This part seals both faces of a steel fuel cell plate against the thin film frames on either side. The builders must not have to place it separately.

From the plate's centre and middle plane, each face has a groove 5 mm wide (4.5 mm round the ports) with its floor at z ±1.3. Its centre line follows x ±35.5 up to y ±70, steps in at 45° to x ±33, circles the four ports (x ±24, y ±85) at 9 mm radius and crosses the ends at y ±94. Round each port a 14 mm steel collar rises to z ±2.5 and bounds the groove. Ten 2 mm holes pass through the plate at x ±35.5, y 0, ±30 and ±60.

Clamped, the frames lie at z ±2.75. The stack can spare 8 kN for the squeeze. Gas is at 2 bar, tested at 3 bar, warm and humid, and the stack swells and shrinks as it heats and cools. Yearly need: 1,200.

Since nobody may place it by hand, the seal is moulded straight onto the primed plate. Liquid silicone suits this: it flows through the ten holes, so both beads fill in one shot and end up as one piece.

The bead is 4 mm wide in the 5 mm groove, which leaves a bare 0.5 mm land for the mould to shut on. It stands 1.9 mm high and is squeezed to 1.45 mm, or 24%, enough to follow the stack as it moves. The crest is rounded at 1.7 mm radius, so the rubber has somewhere to go: along the sides its 6.4 mm2 fills 88% of the room.

At 60 Shore A I estimate 2.4 MPa under the bead, eight times the test pressure. Over about 2,480 mm2 that makes 6.0 kN of the 8 kN, still to be measured.

At the ports the rubber runs up to the collar's top, leaving no crevice. Both faces are alike, so the frames are pinched squarely.

The model, in FreeCAD:

```python
"""Seal."""

import math

import FreeCAD as App
import Part
from FreeCAD import Vector

RIM_Z, RIB_Z = 1.5, 2.5  # faces of the rim; tops of ribs and collars
PORT_X = 24
PORT_Y = 85
COLLAR_D = 14
BEAD_W, BEAD_H, BEAD_R, CROTCH_R = 4, 1.9, 1.7, 0.7
SIDE_X, JOG_Y, JOG_R = 35.5, 70, 3
GROOVE_DEPTH = 0.2
KEY_D, KEY_PITCH, KEYS = 2, 30, 5  # holes that tie the two beads and even out their filling
RING_R = (COLLAR_D + BEAD_W) / 2
GROOVE_Z = RIM_Z - GROOVE_DEPTH
PORTS = [(x, y) for x in (-PORT_X, PORT_X) for y in (-PORT_Y, PORT_Y)]
KEY_HOLES = [(x, (i - (KEYS - 1) / 2) * KEY_PITCH) for x in (-SIDE_X, SIDE_X) for i in range(KEYS)]


def arc_points(x, y, radius, start, end):
    """Start, middle and end of an arc, with its angles in degrees."""
    angles = [math.radians(a) for a in (start, (start + end) / 2, end)]
    return [Vector(x + radius * math.cos(a), y + radius * math.sin(a), GROOVE_Z) for a in angles]


def jog(shift):
    """The two arcs of the step before a port, on the rim loop shifted outwards."""
    x = PORT_X + RING_R
    t = JOG_R * math.tan(math.radians(45 / 2))
    return [
        arc_points(SIDE_X - JOG_R, JOG_Y - t, JOG_R + shift, 0, 45),
        arc_points(x + JOG_R, JOG_Y + SIDE_X - x + t, JOG_R - shift, 225, 180),
    ]


def outline(quarter):
    """Closed wire from the arcs of its first quadrant, mirrored about X and Y and joined by lines."""
    arcs = []
    for sx, sy in ((1, 1), (-1, 1), (-1, -1), (1, -1)):
        turned = [[Vector(sx * p.x, sy * p.y, p.z) for p in arc] for arc in quarter]
        if sx * sy < 0:
            turned = [arc[::-1] for arc in turned[::-1]]
        arcs += turned
    edges = []
    for arc, following in zip(arcs, arcs[1:] + arcs[:1]):
        edges.append(Part.Arc(*arc).toShape())
        if arc[-1].distanceToPoint(following[0]) > 1e-6:
            edges.append(Part.makeLine(arc[-1], following[0]))
    return Part.Wire(edges)


def bead_plan():
    """The rim loop, which steps in before each port, merged with the four rings."""
    half = BEAD_W / 2
    outside = outline(jog(half) + [arc_points(PORT_X, PORT_Y, RING_R + half, 0, 90)])

    # crotches between the loop and the rings
    near = RING_R - half - CROTCH_R
    far = math.sqrt((RING_R + half + CROTCH_R) ** 2 - near**2)
    a = math.degrees(math.atan2(far, near))
    inside = outline(
        jog(-half)
        + [
            arc_points(PORT_X + near, PORT_Y - far, CROTCH_R, 0, 180 - a),
            arc_points(PORT_X, PORT_Y, RING_R + half, -a, a - 270),
            arc_points(PORT_X - far, PORT_Y + near, CROTCH_R, a - 90, 90),
        ]
    )
    collars = [Part.Wire(Part.makeCircle(COLLAR_D / 2, Vector(x, y, GROOVE_Z))) for x, y in PORTS]
    return Part.makeFace([outside, inside] + collars, "Part::FaceMakerBullseye")


bead = bead_plan().extrude(Vector(0, 0, BEAD_H))
top_edges = [e for e in bead.Edges if e.CenterOfMass.z > GROOVE_Z + BEAD_H - 0.001]
bead = bead.makeFillet(BEAD_R, top_edges)

rings = []  # the rings run up to the collars' tops
for x, y in PORTS:
    base = Vector(x, y, GROOVE_Z)
    ring = Part.makeCylinder(RING_R, RIB_Z - GROOVE_Z, base)
    rings.append(ring.cut(Part.makeCylinder(COLLAR_D / 2, RIB_Z - GROOVE_Z, base)))
bead = bead.multiFuse(rings).removeSplitter()

keys = [Part.makeCylinder(KEY_D / 2, 2 * GROOVE_Z, Vector(x, y, -GROOVE_Z)) for x, y in KEY_HOLES]
lower_bead = bead.mirror(Vector(0, 0, 0), Vector(0, 0, 1))

result = bead.multiFuse([lower_bead] + keys).removeSplitter()
Part.show(result)
```
